- Carries a toggle clamp on a rail and grips a chamber lug, 3 mm thick, without loading the rail.
- Datum: rail's outer face at mid-height, beside the clamp's centre; x outward, y along the rail, z up.
- Rail: 30 mm high; M4 threads at y 13 and -25, 3 mm dowels at y -3 and -47, all at z 0.
- Clamp: base centred at x 12.5, y 0, 26 mm long and 18.4 mm wide, with four M2.5 screws, 9 mm apart in y and 13.2 in x. Its pad presses down at y -44 with 400 N.
- Lug: underside at z -7, under the pad.
- Side stop: an M4 stud at y 0, z 21, pointing back over the rail.
- Worked by hand, indoors; 50 a year.

If the lug were pressed against anything else, 400 N would pass into the rail. Here the shelf under the clamp runs on to y -52, beneath the pad, and serves as its counter-jaw, so the force closes within one piece.

Shelf and leg at right angles are what stock angle offers: 35 x 25 x 3 mm in 6061, sawn to 70 mm, the shelf trimmed to 22 mm. The clamp's base stands 0.3 mm from the leg, so the angle's inner corner may have a radius of 0.3 mm at most; a rounder one must be milled out, or the base will not lie flat.

The pad acts 9.5 mm from the leg. That is 3.8 N m, carried by about 21 mm of shelf: 3,800 / (21 x 3² / 6) = 120 MPa, against a yield near 275. This is an estimate; a test must also cover the shelf round the clamp's screws.

The leg keeps its full height only in a 14 mm tab, tapped for the side stop above the rail; elsewhere it is 17 mm high. One dowel fits a hole and the far one a slot, so their spacing need not be exact.

The model, in CadQuery:

```python
"""Clamp bracket. The origin lies in the angle's heel, 10 mm below the brief's datum; the leg at x = 0 lies on the rail, and the shelf carries the clamp."""

import cadquery as cq

CLEARANCE = {2.5: 2.9, 3: 3.4, 4: 4.5, 5: 5.5}
DOWEL_D = 3
DOWEL_LEAD = 0.3
DOWEL_SLOT_W, DOWEL_FLOAT = DOWEL_D + 0.02, 0.5  # the second dowel of a pair stands in a slot, free by so much each way along their line
both_sides = lambda x, *ys: [(side * x, y) for y in ys for side in (-1, 1)]
BRACKET_W, BRACKET_H, BRACKET_T, BRACKET_FRONT = 22, 35, 3, 18  # cut from an angle 35 x 25 x 3
BRACKET_BACK, LEG_H, TAB_W, TAB_R = 52, 17, 14, 3.5  # the shelf runs on under the clamp's pad, as its counter-jaw
SHELF_DROP = 7
BRACKET_SCREW_YS = (-13, 25)
BRACKET_DOWEL_YS = (3, 47)
SIDE_STOP_Z = 28
CLAMP_SCREWS = both_sides(4.5, -6.6, 6.6)

CLAMP_X = (BRACKET_W + BRACKET_T) / 2
SHELF_HOLES = [(CLAMP_X + y, x) for x, y in CLAMP_SCREWS]
SIDE_STOP_HOLE = [(0, BRACKET_T + SIDE_STOP_Z)]


def leg_holes(ys):
    return [(-y, BRACKET_T + SHELF_DROP) for y in ys]


length = BRACKET_FRONT + BRACKET_BACK

shelf = (
    cq.Workplane("XY", origin=(0, -BRACKET_BACK, 0))
    .box(BRACKET_W, length, BRACKET_T, centered=False)
    .faces("<Z")
    .end()
)

# the leg, with a tab for the side stop
leg = (
    cq.Workplane("XY", origin=(0, -BRACKET_BACK, 0))
    .box(BRACKET_T, length, LEG_H, centered=False)
    .union(
        cq.Workplane("XY", origin=(0, -TAB_W / 2, 0))
        .box(BRACKET_T, TAB_W, BRACKET_H, centered=False)
    )
    .edges("|X")
    .edges(cq.selectors.BoxSelector((-1, -TAB_W / 2 - 1, LEG_H - 1), (BRACKET_T + 1, TAB_W / 2 + 1, LEG_H + 1)))
    .fillet(TAB_R)
)

bracket = shelf.union(leg)

# tapped holes, at their thread's size
bracket = bracket.cut(
    cq.Workplane("XY").pushPoints(SHELF_HOLES).circle(2.5 / 2).extrude(BRACKET_T)
)
bracket = bracket.cut(
    cq.Workplane("YZ").pushPoints(SIDE_STOP_HOLE).circle(4 / 2).extrude(BRACKET_T)
)

# screws to the rail
bracket = bracket.cut(
    cq.Workplane("YZ").pushPoints(leg_holes(BRACKET_SCREW_YS)).circle(CLEARANCE[4] / 2).extrude(BRACKET_T)
)

# a reamed hole places the piece, and a slot keeps it from turning
hole, slot = leg_holes(BRACKET_DOWEL_YS)
bracket = (
    bracket.copyWorkplane(cq.Workplane(cq.Plane((0, 0, 0), (0, -1, 0), (-1, 0, 0))))
    .pushPoints([(-hole[0], hole[1])])
    .cskHole(DOWEL_D, DOWEL_D + 2 * DOWEL_LEAD, 90)
)
for width, deep, taper in ((DOWEL_SLOT_W, BRACKET_T, 0), (DOWEL_SLOT_W + 2 * DOWEL_LEAD, DOWEL_LEAD, 45)):
    bracket = bracket.cut(
        cq.Workplane("YZ")
        .center(*slot)
        .slot2D(2 * DOWEL_FLOAT + width, width)
        .extrude(deep, taper=taper)
    )

result = bracket
```
